- This is the knee-side half of an exoskeleton's telescoping thigh. It carries the knee's gear and motor. 60 a year.
- Datum: the knee axis, with "up" toward the hip.
- Gear: a 30 mm boss and twelve M3 screw places on a 79 mm circle.
- Motor: centred 93.6 mm up, with M4 screws at ±25.5 mm across and ±38.5 mm along. Its 10.5 mm shaft spacer passes through and shifts ±1.5 mm to tension the belt. The belt's pulleys, up to 31 mm across, run on the wearer's side.
- Upper half: a guide rib 39.8 mm wide and 12.7 deep. Its plate ends 225 mm below the hip, and a clamp grips from 140 to 200 mm below the hip.
- Hip to knee is set from 370 to 490 mm.
- Loads: 120 Nm about the knee axis with 500 N across the thigh, and 70 Nm bending it sideways.
- The casing leaves 67 mm of width, and a 50 mm radius round the knee. M3 screws hold it to the frame's edges: three for its hood, level with the knee axis at front and back and straight below it; four for its cover, two 47 mm up and two in the prongs' sides, 150 mm up. Two more hold its lid to the prongs, ±26 mm across and 8 mm up.

The frame has to hold a drive and also slide, so it is a 6 mm plate with two prongs. It is milled from 7075: prongs and outline from one side, then the plate is faced off the prongs from the other.

The prongs stand 40 mm apart, which clears both the rib and the pulleys. Each is 12 mm wide and 13 deep, 0.3 deeper than the rib, so the clamp presses on them.

They reach 360 mm from the knee. At 490 mm the clamp's far edge is 350 mm away, so its whole length still grips, and a stop screw fits beyond it. The plate ends at 145 mm and meets the upper plate at the 370 mm setting.

At full length 145 mm of prong is free. The 500 N bends each prong with 17 Nm, and the knee's torque pulls one and pushes the other with 2.3 kN. That makes about 83 MPa at the casing screw's hole, 5 mm from the plate. Sideways bending adds 70 Nm / 676 mm³ = 104 MPa. The sum is well within 7075.

A 12 mm slot lets the motor shift. A window between the prongs saves weight.

The part in build123d (millimetres):

```python
"""Lower frame. Carries the knee drive; its ribs run on as the two prongs.

The origin is on the knee axis. -Y is up, toward the hip; +Z points away from the wearer, and the plate's outer face is at z = -47.
"""

import math
from typing import NamedTuple
from build123d import *

THIGH = 430
THIGH_TRAVEL = (-60, 60)
PITCH = {3: 0.5, 4: 0.7, 5: 0.8, 6: 1.0}
CLEAR = {3: 3.4, 4: 4.5, 5: 5.5, 6: 6.6}
SPLINE_PCD = 79
COVER_BOSS_D = 30
MOTOR_Y = -93.6
MOTOR_HOLE_X = 25.5
MOTOR_SLOT_Y = 38.5
BELT_TAKE_UP = 1.5
FRAME_Z, PRONG_BOTTOM, FRAME_END_R, FRAME_HALF, PRONG_INSIDE = (-53, -47), -66, 47, 32, 20
LOWER_LONG = 145
PRONG_LONG = 360
FRAME_WINDOW = (-14, 14, -138, -108, 6)
CLAMP_Y = (-200, -140)  # measured from the hip, where -Y runs down
PRONG_STOP_Y = CLAMP_Y[1] + 2.85 + THIGH + THIGH_TRAVEL[1]  # from the knee: the screw's head meets the clamp at full length
CASING_R = 52
CASING_HALF = 38
CASING_WALL = 1.8
CASING_GAP = 0.6
FLARE_R = 260
SLEEVE = CASING_WALL + CASING_GAP
FLARE_SCREW_ANGLE = -10.5
LOWER_SCREW_Y = -150
LOWER_LID_SCREWS = [(-26, -8), (26, -8)]
UP, DOWN = (0, 0, 1), (0, 0, -1)
STANDING = (Align.CENTER, Align.CENTER, Align.MIN)


def polar(radius, degrees):
    return radius * math.cos(math.radians(degrees)), radius * math.sin(math.radians(degrees))


def ring(pcd, count, start=0):
    return [polar(pcd / 2, start + k * 360 / count) for k in range(count)]


def grid(wide, long, x=0, y=0):
    return [(x + i * wide / 2, y + j * long / 2) for i in (-1, 1) for j in (-1, 1)]


def on(z, points):
    return [(x, y, z) for x, y in points]


class Holes(NamedTuple):
    """Like holes: where the tool enters, its way, the size, and the depth of the full diameter or thread."""
    at: list
    way: tuple
    d: float
    depth: float
    kind: str = "drill"  # drill, flat, ream or tap
    blind: bool = False
    pitch: float = 0  # of a fine thread
    sink: float = 0  # diameter of a 90 degree countersink

    @property
    def core(self):
        return {"tap": round(self.d - (self.pitch or PITCH.get(self.d, 0)), 2), "ream": round(self.d - 0.2, 1)}.get(self.kind, self.d)

    @property
    def core_depth(self):
        return self.depth + self.blind * {"tap": 2 * PITCH.get(self.d, 0), "ream": 0.6}.get(self.kind, 0)

    @property
    def point(self):
        return 0 if self.kind == "flat" else self.core / 2 / math.tan(math.radians(70))


def drill(*groups):
    for h in groups:
        with Locations(*[Plane(origin=p, z_dir=h.way) for p in h.at]):
            Cylinder(h.d / 2, h.depth, align=STANDING, mode=Mode.SUBTRACT)
            if h.sink:
                Cone(h.sink / 2, h.d / 2, (h.sink - h.d) / 2, align=STANDING, mode=Mode.SUBTRACT)
            if h.blind and h.point:
                Cylinder(h.core / 2, h.core_depth, align=STANDING, mode=Mode.SUBTRACT)
                with Locations((0, 0, h.core_depth)):
                    Cone(h.core / 2, 0, h.point, align=STANDING, mode=Mode.SUBTRACT)


def raise_from(z0, z1, sketch, mode=Mode.ADD):
    extrude(Pos(0, 0, z0) * sketch, z1 - z0, dir=UP, mode=mode)


def rounded(corners):
    """A face through corners (x, y, radius)."""
    with BuildSketch() as face:
        with BuildLine():
            Polyline([c[:2] for c in corners], close=True)
        make_face()
        for x, y, radius in corners:
            if radius:
                fillet(face.vertices().sort_by_distance((x, y, 0))[0], radius)
    return face.sketch


def oblong(x0, x1, y0, y1, radius=0):
    return rounded([(x0, y0, radius), (x1, y0, radius), (x1, y1, radius), (x0, y1, radius)])


def slots(points, long, wide, angle=90):
    with BuildSketch() as face:
        with Locations(*points):
            SlotCenterToCenter(long, wide, rotation=angle)
    return face.sketch


def disc(d, x=0, y=0):
    with BuildSketch() as face:
        with Locations((x, y)):
            Circle(d / 2)
    return face.sketch


def flare_centre(radius, half):
    return Vector(half + FLARE_R, -math.sqrt((radius + FLARE_R) ** 2 - (half + FLARE_R) ** 2))


def dog_bone(radius, half, long):
    """A link's outline: round about the joint, flowing into straight sides that run to y = -long."""
    centre = flare_centre(radius, half)
    touch = centre.normalized() * radius
    with BuildSketch() as face:
        with BuildLine():
            RadiusArc((half, centre.Y), touch, FLARE_R)
            Line((half, centre.Y), (half, -long))
            mirror(about=Plane.YZ)
            ThreePointArc(touch, (0, radius), (-touch.X, touch.Y))
            Line((half, -long), (-half, -long))
        make_face()
    return face.sketch


SPLINE_AT = ring(SPLINE_PCD, 12, 15)
KEEPING_AT, MOUNTING_AT = SPLINE_AT[::6], [p for k, p in enumerate(SPLINE_AT) if k % 6]  # two screws keep the gear together; ten also hold it on the frame
MOTOR_AT = grid(2 * MOTOR_HOLE_X, 2 * MOTOR_SLOT_Y)
FRAME_T, FRAME_MIDDLE, PRONG_MIDDLE = FRAME_Z[1] - FRAME_Z[0], sum(FRAME_Z) / 2, (FRAME_Z[0] + PRONG_BOTTOM) / 2
SPLINE_SCREW_Z, PRONG_X = FRAME_Z[0] + 3.2, (FRAME_HALF + PRONG_INSIDE) / 2
MOTOR_FOOT_AT = [(x, y + MOTOR_Y) for x, y in MOTOR_AT]
PRONG_STOP_AT = [(s * PRONG_X, -PRONG_STOP_Y) for s in (-1, 1)]


def cover_screws(half, y, z):
    """(point on the frame's edge, way out, distance to the cover's outside) of four screws: two in the flares, two in the sides."""
    out = Vector(polar(1, FLARE_SCREW_ANGLE))
    flare = flare_centre(FRAME_END_R, FRAME_HALF) - out * (FLARE_R - 0.04)  # 0.04 off the hollow edge, which the flat foot of the casing's screw boss bridges
    thick = (flare_centre(CASING_R, half) - flare).length - FLARE_R
    return ([((s * flare.X, flare.Y, FRAME_MIDDLE), (s * out.X, out.Y, 0), thick) for s in (-1, 1)]
            + [((s * FRAME_HALF, y, z), (s, 0, 0), half - FRAME_HALF) for s in (-1, 1)])


HOOD_SCREWS = [((x * FRAME_END_R, y * FRAME_END_R, FRAME_MIDDLE), (x, y, 0), CASING_R - FRAME_END_R) for x, y in ((-1, 0), (0, 1), (1, 0))]
LOWER_COVER_SCREWS = cover_screws(CASING_HALF - SLEEVE, LOWER_SCREW_Y, PRONG_MIDDLE)


def edge_holes(cover):
    return [Holes([p], tuple(-Vector(out)), 3, 7.3, "tap", True) for p, out, _ in HOOD_SCREWS + cover]


def spline_holes(bottom):
    return [Holes(on(bottom, MOUNTING_AT), UP, 6, SPLINE_SCREW_Z - bottom, "flat", True), Holes(on(FRAME_Z[0], KEEPING_AT), UP, 6, FRAME_T, "flat"),
            Holes(on(SPLINE_SCREW_Z, MOUNTING_AT), UP, CLEAR[3], FRAME_Z[1] - SPLINE_SCREW_Z)]


def frame_plate(long):
    raise_from(*FRAME_Z, dog_bone(FRAME_END_R, FRAME_HALF, long))
    raise_from(*FRAME_Z, disc(COVER_BOSS_D), Mode.SUBTRACT)
    raise_from(*FRAME_Z, slots([(0, MOTOR_Y)], 2 * BELT_TAKE_UP, 12), Mode.SUBTRACT)


LOWER_FRAME_HOLES = [*spline_holes(PRONG_BOTTOM), Holes(on(PRONG_BOTTOM, LOWER_LID_SCREWS), UP, 3, 7, "tap", True), Holes(on(PRONG_BOTTOM, PRONG_STOP_AT), UP, 3, FRAME_Z[0] - PRONG_BOTTOM, "tap")]
LOWER_FRAME_TOP_HOLES = [Holes(on(FRAME_Z[1], MOTOR_FOOT_AT), DOWN, 4, 6.5, "tap", True)]


def prongs():
    with BuildSketch() as pair:
        add(oblong(PRONG_INSIDE, FRAME_HALF, -PRONG_LONG, 10, 3))
        mirror(about=Plane.YZ)
    return pair.sketch


with BuildPart() as frame:
    frame_plate(LOWER_LONG)
    raise_from(PRONG_BOTTOM, FRAME_Z[0], prongs())
    raise_from(*FRAME_Z, oblong(*FRAME_WINDOW), Mode.SUBTRACT)
    drill(*LOWER_FRAME_HOLES, *LOWER_FRAME_TOP_HOLES, *edge_holes(LOWER_COVER_SCREWS))

result = frame.part
```
